- Swinging blade for a flail rotor that cuts grass, bramble and scrub and hits hidden stones.
- Two hang back to back on each pivot and together must cut a strip wider than the 49.4 mm between pivots.
- Datum: the pivot's axis, 68 mm from the rotor's axis.
- Pivot: a steel bush 16 mm in diameter and 10.4 mm long, shared by both blades.
- The drum's surface is 44.5 mm from the rotor's axis; the skids under the rotor's ends leave a radius of 158 mm.
- Tips should run at about 145 mm radius.
- Speed: 3,300 rpm.
- Depots must be able to use a blade twice before scrapping it.
- 12,000 a year, plus spares.

At 12,000 a year a blade could be forged, but a flat blank with one bend needs no die of its own. I use 4.76 mm 42CrMo4: laser cut, bent, hardened, then ground. Two thicknesses take 9.5 mm of the 10.4 mm bush, so both swing freely.

The blade is 32 mm wide with a 17 mm eye. Its rounded end clears the drum by 7.5 mm. After a 38 mm shank it bends by 40° on a 12 mm radius and runs on for 36 mm. A pair then covers 61 mm, and the tips reach 144 mm.

The knife weighs about 0.1 kg, so it pulls with some 1.2 kN, only 17 MPa of plain tension beside the eye. Bending adds more: the splayed blade pulls about 15 mm to one side of the shank, which makes 8.2 N m and some 73 MPa at the start of the bend. If the shank carried all of that down to the eye, where 15 mm of its width is left, the stress there would be some 160 MPa. Hardened 42CrMo4 yields at over five times that, so the section is there for stones and wear. Both edges are ground to 35° with a 0.4 mm land, so a worn knife can be turned round.

The model, in FreeCAD:

```python
"""Knife."""

import math
import FreeCAD as App
import Part
from FreeCAD import Vector

T5 = 4.76
FLAIL_BUSH = 16
KNIFE_W, KNIFE_SHANK, KNIFE_BLADE, KNIFE_SPLAY, KNIFE_BEND, KNIFE_EDGE, KNIFE_LAND = 32, 38, 36, 40, 12, 35, 0.4

half = KNIFE_W / 2
X, Y, Z = Vector(1, 0, 0), Vector(0, 1, 0), Vector(0, 0, 1)

# Shank, round about the bush
left, right = Vector(-half, 0, 0), Vector(half, 0, 0)
left_end, right_end = Vector(-half, KNIFE_SHANK, 0), Vector(half, KNIFE_SHANK, 0)
outline = Part.Wire([
    Part.Arc(left, Vector(0, -half, 0), right).toShape(),
    Part.LineSegment(right, right_end).toShape(),
    Part.LineSegment(right_end, left_end).toShape(),
    Part.LineSegment(left_end, left).toShape(),
])
shank = Part.Face(outline).extrude(Z * T5)
shank = shank.cut(Part.makeCylinder((FLAIL_BUSH + 1) / 2, T5 + 2, Vector(0, 0, -1)))

# Bend
axis = Vector(0, KNIFE_SHANK, KNIFE_BEND + T5)
section = Part.Face(Part.makePolygon([left_end, right_end, right_end + Z * T5, left_end + Z * T5, left_end]))
bend = section.revolve(axis, X, KNIFE_SPLAY)

# Blade, ground in the flat and then turned up about the bend
blade = Part.makeBox(KNIFE_W, KNIFE_BLADE, T5, left_end)
run = T5 / math.tan(math.radians(KNIFE_EDGE))
for edge, way in ((-half, 1), (half, -1)):  # both edges are ground, so a worn knife is turned round
    corners = [
        Vector(edge, KNIFE_SHANK, KNIFE_LAND),
        Vector(edge + way * run, KNIFE_SHANK, KNIFE_LAND + T5),
        Vector(edge, KNIFE_SHANK, KNIFE_LAND + T5),
    ]
    grind = Part.Face(Part.makePolygon(corners + corners[:1])).extrude(Y * (KNIFE_BLADE + 1))
    blade = blade.cut(grind)
blade.rotate(axis, X, KNIFE_SPLAY)

knife = shank.multiFuse([bend, blade]).removeSplitter()

result = knife
Part.show(result)
```
